Eight M10 screws of class 12.9, on Ø92 mm, clamp a robot arm's cast aluminium hub to the output of its shoulder gear unit. The joint carries up to 1,029 N m by friction alone, so each screw is tightened to about 45 kN, while the casting yields at some 200 MPa. The part goes under the screw heads, which are 16 mm across, and protects the casting. It lies on the floor of a Ø112 mm pocket, centred on the joint's axis, where a grease plug with a 14 mm collar must stay free. The floor is flat out to Ø108 mm; from there to the wall runs a groove 1 mm deep. The screws can spare up to 5 mm of their length. The yearly need is 800.

Straight under a 16 mm head with an 11 mm hole, 45 kN presses on 106 mm², which is 425 MPa. That would crush the aluminium, so the load has to be spread.

One ring serves all eight screws. It is easier to place than eight loose washers, and it can't turn with a screw. It is laser-cut from 4 mm C45 plate, tumbled and blackened.

Through 4 mm of steel the pressure spreads to about 24 mm across, cut off a little by the ring's inner edge and by the groove round the floor. That makes some 290 mm², or 155 MPa on the casting. The outside, Ø110 mm, fills the pocket but for 1 mm all round. The inside, Ø72 mm, leaves 10 mm of steel inward of the screw circle and clears the grease plug widely.

The part in FreeCAD (millimetres):

```python
"""Lower clamp ring."""

import math

import FreeCAD as App
import Part
from FreeCAD import Vector

CLEAR = {3: 3.4, 4: 4.5, 5: 5.5, 6: 6.6, 8: 9, 10: 11}
J2_RV = dict(out_pcd=92, out_n=8, out_start=22.5, out_screw=10)
LOWER_HUB = dict(rv=J2_RV, ring=(110, 72))
CLAMP_T = 4  # steel rings spread the carrier screws' load over the aluminium


def polar(r, angle):
    return r * math.cos(math.radians(angle)), r * math.sin(math.radians(angle))


def ring(pcd, n, start=0):
    return [polar(pcd / 2, start + 360 * k / n) for k in range(n)]


def carrier_holes(rv):
    return ring(rv["out_pcd"], rv["out_n"], rv["out_start"])


def clamp_ring(hub):
    washer = Part.makeCylinder(hub["ring"][0] / 2, CLAMP_T)
    holes = [Part.makeCylinder(hub["ring"][1] / 2, CLAMP_T + 2, Vector(0, 0, -1))]
    for x, y in carrier_holes(hub["rv"]):
        holes.append(Part.makeCylinder(CLEAR[hub["rv"]["out_screw"]] / 2, CLAMP_T + 2, Vector(x, y, -1)))
    return washer.cut(holes)


def make_lower_clamp_ring():
    return clamp_ring(LOWER_HUB)


result = make_lower_clamp_ring()
Part.show(result)
```
